In a robot's shoulder, two preloaded bearings sit on either side of a drum, and any error in their spacing would strain them against each other. This part fills the gap that is left at one of them, nominally 2.6 mm and measured on each robot, between a trunnion's shoulder of 425 diameter and the bearing's inner ring of 350 bore. The trunnion's 349.85 spigot passes through it, and so do sixteen M16 screws on a 385 circle, each clamping with about 120 kN. It is sealed off from coolant and doesn't move against its neighbours. Forty a year, one for each arm.

Since the gap differs from robot to robot, the thickness has to be set at assembly. That calls for a plain flat ring which a surface grinder can bring to size. It is laser-cut from S355 plate and ground on both faces to the measured gap, 2.6 mm nominal.

The bore is 351, so the ring clears the spigot and leaves the centring to the bearing. The outside is 423, 1 mm inside the shoulder's edge all round. Sixteen holes of 17.5 pass the screws and leave at least 8 mm of metal to either edge.

About 39,900 mm² of face remains. The screws press on it with 16 × 120 = 1920 kN, or 48 MPa, far below the steel's yield of 355, so the ground thickness holds under the clamp load.

CAD program (build123d, mm):

```python
"""A2 fitting ring."""

import math
from functools import cache
from types import SimpleNamespace as Sizes
from build123d import *

SHEET = 3
CLEARANCE = {3: 3.4, 4: 4.5, 5: 5.5, 6: 6.6, 8: 9, 10: 11, 12: 13.5, 16: 17.5, 20: 22}


def polar(r, angle):
    return r * math.cos(math.radians(angle)), r * math.sin(math.radians(angle))


def circle_of(d, count, start=0.0):
    return [polar(d / 2, start + 360 * k / count) for k in range(count)]


def servo(name, torque, rpm, ratio, grams, **sizes):
    return Sizes(name=name, torque=torque, rpm=rpm, ratio=ratio, grams=grams, **{"seat": 12, "adapter": 14, "apart": False, "neck": 0, "relieved": False, "rotor": True, "socket": 42, "top_socket": False, **sizes})


A1_SERVO = servo("A1", 20, 4500, 3, (4200, 15000), flange=88, pilot=64, nose=20, bolts=35, m=8, seat=66, body=88, length=80, adapter=42, shank=32, motor=130, motor_length=216, apart=True)
A3_SERVO = servo("A3", 20, 4500, 5, (2800, 12500), flange=76, pilot=54, nose=20, bolts=28, m=8, seat=46, body=76, length=60, adapter=26, shank=28, motor=130, motor_length=190, apart=True)
A4_SERVO = servo("A4", 6, 3000, 45, (3800, 5800), flange=98, pilot=92, nose=10, bolts=41, m=10, body=92, length=70, shank=32, motor=96, motor_length=190, relieved=True)
A5_SERVO = servo("A5", 6, 3000, 50, (6800, 5800), flange=112, pilot=72, nose=8, bolts=46, m=10, body=90, length=96, shank=32, motor=92, motor_length=190, neck=130)
A6_SERVO = servo("A6", 4, 3500, 28, (1800, 3200), flange=78, pilot=60, nose=8, bolts=32, m=6, body=70, length=55, shank=32, motor=74, motor_length=150, relieved=True, top_socket=True)
LARGE_INPUT = Sizes(name="Large input pinion", module=2.5, teeth=17, width=38, gap=24, servo=A1_SERVO)
SMALL_INPUT = Sizes(name="Small input pinion", module=2, teeth=19, width=32, gap=24, servo=A3_SERVO)
A4_PINION = Sizes(name="A4 pinion", module=3, teeth=28, width=36, gap=35, servo=A4_SERVO)
A5_PINION = Sizes(name="A5 pinion", module=3, teeth=21, width=42, gap=20, servo=A5_SERVO)
A6_PINION = Sizes(name="A6 pinion", module=2.5, teeth=20, width=32, gap=31, servo=A6_SERVO)
LARGE = Sizes(name="Large", module=6, teeth=24, width=62, gap=10, pilot=170, bolts=196, m=12, steps=((224, 46), (250, 88), (296, 170)), sides=0, ribs=6, room=264, throat=116, floor=66, ledge=100,
              bearing=(70, 125, 58), grams=(3100, 1400), hub=84, splines=44, neck=62, wheel=59, wheel_top=180, input=LARGE_INPUT, lid=36, recess=15, lid_bolts=280, lid_holes=10,
              flange=Sizes(d=176, t=18, screws=circle_of(152, 12, 15), m=10),
              planets=Sizes(d=224, top=142, sunk=13, hub=90, web=(93, 102), shaft=48, rated=3000, radial=10, grams=(14600, 1200, 1200)))
SMALL = Sizes(name="Small", module=5, teeth=24, width=52, gap=8, pilot=140, bolts=168, m=10, steps=((196, 40), (232, 130)), sides=8, ribs=0, room=206, throat=92, floor=52, ledge=64,
              bearing=(55, 100, 46), grams=(1650, 720), hub=68, splines=34, neck=47, wheel=55, wheel_top=142, input=SMALL_INPUT, lid=38, recess=17, lid_bolts=226, lid_holes=8,
              flange=Sizes(d=148, t=14, screws=circle_of(126, 12, 15), m=8),
              planets=Sizes(d=192, top=110, sunk=16, hub=74, web=(77, 84), shaft=35, rated=1500, radial=6, grams=(8700, 750, 450)))


def bearing(d, od, b, pitch, inner, outer, count, m_in, m_out, grams, outer_count=0):
    """A bolted crossed roller bearing: inner and outer are its bolt circles. That of A1 is made to order, and the others' inner rings are drilled to order."""
    outer_count = outer_count or count
    return Sizes(d=d, od=od, b=b, pitch=pitch, m_in=m_in, m_out=m_out, grams=grams, circle=inner, inner=circle_of(inner, count, 180 / count), outer=circle_of(outer, outer_count, 180 / outer_count))


SMALL_TUBE = Sizes(flange=142, t=8, land=80, land_end=24, seal=(100, 10), hole=86, screws=circle_of(128, 4), m=5)
A1 = Sizes(name="A1", bearing=bearing(560, 768, 60, 660, 600, 736, 16, 16, 12, (56000, 41000)), land=768, seal=(796, 14), teeth=126, width=55, drive=LARGE, scale=480, collar=680, neck=(640, 24), gear_bolts=circle_of(710, 16), at=((208, 252), (152, 108)))
A2 = Sizes(name="A2", bearing=bearing(350, 540, 45, 445, 385, 505, 16, 16, 12, (20000, 15400), 24), land=425, seal=(465, 18), hollow=310, pilot=340, drum=243, cheek=250, near=335, far=420,
           teeth=110, rise=15, width=55, web=32, drive=LARGE, scale=552, carrier=16, at=((104, 84), (262, 72)),
           radius=375, recess=620, cover=378, cover_d=738, ring=37, cover_screws=16, rim=415, case=505, case_d=744, room=692, case_screws=36, plugs=(50, 180), case_pins=(80, 130, 240, 290),
           way=Sizes(w=170, inner=288, outer=345, floor=290, roof=356), guard=Sizes(r=296, posts=(37, 67), clamp=240, dive=306))
A3 = Sizes(name="A3", bearing=bearing(210, 380, 40, 297, 240, 350, 16, 12, 12, (12600, 8700)), land=280, seal=(310, 15), hollow=175, pilot=200, drum=168, cheek=175, near=240, far=374,
           teeth=90, rise=14, width=44, web=28, drive=SMALL, scale=384, carrier=16, at=((322, 45), (266, 90)),
           radius=256, recess=444, cover=280, cover_d=500, ring=45, cover_screws=12, rim=369, case=445, case_d=520, room=472, case_screws=24, plugs=(90, 215), case_pins=(120, 240, 285, 345),
           way=Sizes(w=108, inner=206, outer=228, floor=205, roof=272), guard=Sizes(r=209, posts=(37, 64), clamp=160, dive=208))
A4 = Sizes(name="A4", bearing=bearing(115, 240, 28, 178, 139, 217, 12, 10, 8, (4000, 2800)), land=165, lip=220, seal=(250, 14), hollow=92, teeth=84, rise=66, width=32, pinion=A4_PINION,
           scale=110, carrier=54, head=91, at=(252.5, 287.5), start=560, bulkhead=(95, 118), length=272, bore=262, nose=(296, 20, 57), seat=14, nose_screws=circle_of(278, 16, 11.25), nose_m=8,
           tube=Sizes(flange=160, t=10, land=125, land_end=32, seal=(150, 12), hole=130, screws=circle_of(139, 4, 15), m=6))
A5 = Sizes(name="A5", bearing=bearing(90, 210, 25, 148, 112, 187, 12, 8, 8, (2900, 2000)), land=130, seal=(160, 12), hollow=60, pilot=80, drum=106, cheek=111, near=165, far=165,
           teeth=58, rise=8, width=40, web=40, dish=146, pinion=A5_PINION, scale=65, carrier=46, head=73, tube=SMALL_TUBE, radius=124, case=234, room=200, case_floor=18)
A6 = Sizes(name="A6", bearing=bearing(80, 165, 22, 124, 97, 148, 10, 8, 5, (1480, 1120)), land=114, lip=150, seal=(170, 10), hollow=56, teeth=72, rise=20, width=28, pinion=A6_PINION,
           scale=65, carrier=46, head=0, tube=SMALL_TUBE, at=(249, 291), start=125, bulkhead=(0, 22), length=93, bore=192, nose=(228, 22, 24), seat=-10, nose_screws=[polar(107, a + s) for a in range(45, 360, 90) for s in (-17, 17)], nose_m=6)
JOINTS = A1, A2, A3, A4, A5, A6
FITTING_RING = 2.6  # ground at assembly to the measured gap, so that a joint's two bearings don't strain each other


def cover_plate(w, h, screws, m=5, holes=(), t=SHEET):
    """A flat cover, round if h is 0; holes: further (x, y, d)."""
    with BuildPart() as plate:
        with BuildSketch():
            RectangleRounded(w, h, 6) if h else Circle(w / 2)
            with Locations(screws):
                Circle(CLEARANCE[m] / 2, mode=Mode.SUBTRACT)
            for x, y, d in holes:
                with Locations((x, y)):
                    Circle(d / 2, mode=Mode.SUBTRACT)
        extrude(amount=t)
    return plate.part


JOINT = {j.name: j for j in JOINTS}


@cache
def make_fitting_ring(name):
    j = JOINT[name]
    return cover_plate(j.land - 2, 0, j.bearing.inner, j.bearing.m_in, [(0, 0, j.bearing.d + 1)], FITTING_RING)


result = make_fitting_ring('A2')
```
